The moulded front of a surge protector has a long opening in one side wall, which needs a removable cover. Take the datum at the centre of the opening, on the wall's outer surface.

- The opening is 198 mm long and 22 mm high.
- Two M4 threaded inserts sit at 85 mm on either side of the centre. Their seats are 5.9 mm behind the datum, in shallow round recesses 9.4 mm across, between webs 10.4 mm apart.
- The front edges of these webs, and of those on a third ear at the centre, are 3.3 mm behind the datum.
- The cover must lie flush with the wall, and no screw head may stand out of it.
- Same look as the housing, which is black PC-ABS; flame class V-0; indoors.
- It is taken off with a screwdriver.
- 3,000 a year.

The cover is a plate 197.6 x 21.6 x 3 mm, which leaves a 0.2 mm gap all round. It is moulded in PC-ABS V0 to match the wall beside it, with 1° of draft on its edges.

Two bosses, 9 mm across and 2.9 mm high, reach into the recesses and land on the inserts' seats. They set the cover flush. The plate itself stays 0.3 mm off the ears, so the bosses always seat first, and the centre ear stops the long span if someone presses on it.

Flush heads mean countersunk M4 screws. Each countersink starts at the bottom of a recess 1.2 mm deep, so the heads lie below the surface. Recess and cone together are 3.35 mm deep, more than the plate's 3 mm, so the cone runs on into the boss, which leaves solid plastic under the head.

Nothing is undercut, so two mould plates are enough.

The model, in OpenSCAD:

```openscad
// Side cover. x runs along the opening and z points out of the wall.
// z = 0 is the plate's inner face, 3 mm behind the datum.
// COVER_X (the outer face) and EAR_SEAT_X are measured from the middle of the housing.

$fn = 96;

CLEAR_M4 = 4.5;
WALL = 3;
DRAFT = 1;
COVER_L = 198;
COVER_H = 22;
COVER_X = -86.3;
COVER_SCREW_Y = 85;
PLAY = 0.2;
COVER_SINK = 8.8;
COVER_RECESS = 1.2;
EAR_SEAT_X = -80.4;
COVER_BOSS_D = 9;

BOSS_H = EAR_SEAT_X - COVER_X - WALL;
eps = 0.01;

module plate() {
    l = COVER_L - 2 * PLAY;
    h = COVER_H - 2 * PLAY;
    inset = 2 * WALL * tan(DRAFT);
    linear_extrude(WALL, scale = [(l - inset) / l, (h - inset) / h])
        square([l, h], center = true);
}

// Narrows downwards from the underside of the plate
module boss() {
    translate([0, 0, -BOSS_H])
        cylinder(h = BOSS_H + eps,
                 r1 = COVER_BOSS_D / 2 - BOSS_H * tan(DRAFT),
                 r2 = COVER_BOSS_D / 2 + eps * tan(DRAFT));
}

// Clearance hole with a 90 degree countersink, sunk below the top face
module screw_hole() {
    r = CLEAR_M4 / 2;
    sink_r = COVER_SINK / 2;
    sink_z = WALL - COVER_RECESS;
    rotate_extrude()
        polygon([
            [0, -BOSS_H - eps],
            [r, -BOSS_H - eps],
            [r, sink_z - (sink_r - r)],
            [sink_r, sink_z],
            [sink_r, WALL + eps],
            [0, WALL + eps]
        ]);
}

difference() {
    union() {
        plate();
        for (x = [-COVER_SCREW_Y, COVER_SCREW_Y])
            translate([x, 0, 0]) boss();
    }
    for (x = [-COVER_SCREW_Y, COVER_SCREW_Y])
        translate([x, 0, 0]) screw_hole();
}
```
